- Keeps the winding of a stepper motor off the steel at the front half of the stator, and guides the wire while it is wound.
- Datum: the stator's end face and axis.
- Stator: 54 mm long, eight poles 6.5 mm wide, which flare at 45° by 0.8 mm a side where they meet their shoes. Backs of the pole shoes at 19 mm from the axis, inside of the yoke at 25.4 mm, slot mouths 1.8 mm wide. A second insulator fills the other half.
- Wire: 0.76 mm over its enamel, 20 turns a pole in five layers, wound by a needle through the slot mouths.
- End bell: its octagonal room is 51.9 mm across flats at 6.4 mm outside the stator; its hub is 36.6 mm across there.
- Up to 50 V; copper loss 18 W in the whole motor.
- The maker's tools have no side slides. Yearly need: 30,000.

One moulding lines all eight slots, so a single push insulates half the stator. PA6 flows into thin walls and bends without cracking as it goes in. Its ageing at winding temperature is still to be tested.

The liners are 0.85 mm thick and reach 26.9 mm into the stack, which leaves 0.2 mm between the two halves for varnish to seal. They lean 0.5° on both faces, so the wall stays even and the part leaves a two-plate mould. Only the solid rib in each slot's outer corner, between two coils, is thicker, at 2.6 mm. It cools last and shrinks most, so it can sink, hold voids and bow the liner toward the yoke, where the tip has only 0.25 mm of room. The first mouldings must show whether the liners still go in freely. If they don't, a groove down the rib's back, open toward the yoke, evens the wall and needs no side slide.

- **Pole ends:** caps 1 mm thick with 0.9 mm edge radii keep the wire off the sharp steel corners.
- **Flanges:** inner and outer walls stand 6.4 mm high. Five layers of wire reach 4.8 mm, so the turns can't slip over.
- **Lips:** they cover the backs of the shoes at the stack's end, where the wire turns. They taper by 3° toward the middle, where the mould's halves shut on each other.

CAD program (build123d, mm):

```python
"""Insulator."""

import functools
import math
from build123d import *

STACK_L = 54
SHUT_OFF = 3  # lean of the edges at which the halves of a die or mould shut on each other
POLES = 8
POLE_W, POLE_FLARE = 6.5, 0.8  # the flare widens the neck through which the outer teeth feed the pole
SHOE_X, YOKE_X = 19, 25.4  # back of the pole shoe and inside of the yoke, from the axis
SLOT_OPEN = 1.8
LINER_PLAY, LINER_T, LINER_DRAFT = 0.02, 0.85, 0.5
LINER_L = STACK_L / 2 - 0.1  # the two halves meet in the middle of the stack; varnish seals the seam
CAP_T, CAP_R, WALL_H, WALL_OVER = 1, 0.9, 6.4, 0.1  # the walls stand over the steel by WALL_OVER
RIB_X, RIB_Y = 22.8, 8.6  # the rib in each corner, between two coils


def lean(height, degrees):
    return height * math.tan(math.radians(degrees))


def turned(point, degrees):
    c, s = math.cos(math.radians(degrees)), math.sin(math.radians(degrees))
    return point[0] * c - point[1] * s, point[0] * s + point[1] * c


def octagon(across, radius=0, z=0):
    with BuildSketch(Plane.XY.offset(z)) as section:
        RegularPolygon(across / 2, 8, major_radius=False, rotation=22.5)
        if radius:
            fillet(section.vertices(), radius)
    return section.sketch


HALF_SLOT = 180 / POLES


def opening_y(x):
    """Where the edge of the slot opening lies at x along a pole."""
    return lean(x, HALF_SLOT) - SLOT_OPEN / 2 / math.cos(math.radians(HALF_SLOT))


def slot_side(inset):
    """Half of the slot beside the pole on +X, from the shoe's tip to the corner of the yoke."""
    shoe, yoke, side = SHOE_X + inset, YOKE_X - inset, POLE_W / 2 + inset
    flare = POLE_FLARE - inset * (2 - math.sqrt(2))
    return [(shoe, opening_y(shoe)), (shoe, side + flare), (shoe + flare, side), (yoke, side), (yoke, lean(yoke, HALF_SLOT))]


def whole_slot(half):
    """The half, and its mirror image beside the next pole."""
    return half + [turned((x, -y), 2 * HALF_SLOT) for x, y in half[-2::-1]]


LIP_Y = opening_y(SHOE_X - WALL_OVER)  # lips and coil flanges leave the slot opening clear for the needle


def rib_side(yoke, grown=0):
    return [(yoke, RIB_Y - grown), (RIB_X - grown, RIB_Y - grown), (RIB_X - grown, lean(RIB_X - grown, HALF_SLOT))]


def liner_side(depth):
    """Half of a liner's outside. Its lip covers the pole shoe at the stack's end, where the wire turns, and tapers toward the middle of the stack."""
    (shoe, _), *corners = slot_side(LINER_PLAY + lean(depth, LINER_DRAFT))
    return [(shoe, LIP_Y - lean(depth, SHUT_OFF)), *corners]


def liner_section(depth):
    """The open ring that lines one slot. Its wall is even but for the solid rib in the yoke's corner, and it narrows with its depth in the stack."""
    inset = lean(depth, LINER_DRAFT)
    outside = whole_slot(liner_side(depth))
    (shoe, _), *inside, (yoke, _) = slot_side(LINER_PLAY + LINER_T + inset)
    corners = outside + whole_slot([(shoe, outside[0][1]), *inside, *rib_side(yoke, inset)])[::-1]
    return Face(Wire.make_polygon([(x, y, -depth) for x, y in corners]))


@functools.cache
def make_insulator():
    """Lies on the stack's end at z = 0, with its liners in the slots below."""
    wall = LINER_PLAY + LINER_T
    shoe, yoke, half_w = SHOE_X + wall, YOKE_X - wall, POLE_W / 2 + wall
    with BuildPart() as liner:
        loft([liner_section(0), liner_section(LINER_L)], ruled=True)
    with BuildPart() as bobbin:
        with BuildSketch(Plane.YZ.offset(shoe - LINER_T / 2)) as cap:
            Polygon((-half_w, 0), (half_w, 0), (half_w - 0.02, CAP_T), (0.02 - half_w, CAP_T), align=None)
            fillet(cap.vertices().group_by(Axis.Y)[-1], CAP_R)
        extrude(amount=yoke - shoe + LINER_T)
        with BuildSketch():
            with Locations((shoe, 0)):
                Rectangle(wall + WALL_OVER, 2 * LIP_Y, align=(Align.MAX, Align.CENTER))
        extrude(amount=WALL_H, taper=LINER_DRAFT)
    with BuildPart() as rib:
        with BuildSketch():
            middle = yoke + LINER_T / 2
            Polygon(*whole_slot(rib_side(middle))[::-1], (middle, lean(middle, HALF_SLOT)), align=None)
        extrude(amount=WALL_H, dir=(0, 0, 1), taper=LINER_DRAFT)
    with BuildPart() as insulator:
        extrude(octagon(2 * (YOKE_X + WALL_OVER)), amount=WALL_H, taper=LINER_DRAFT)
        extrude(octagon(2 * yoke), amount=WALL_H, taper=-LINER_DRAFT, mode=Mode.SUBTRACT)
        with PolarLocations(0, POLES):
            add(bobbin.part)
            add(rib.part)
            add(liner.part)
    return insulator.part


result = make_insulator()
```
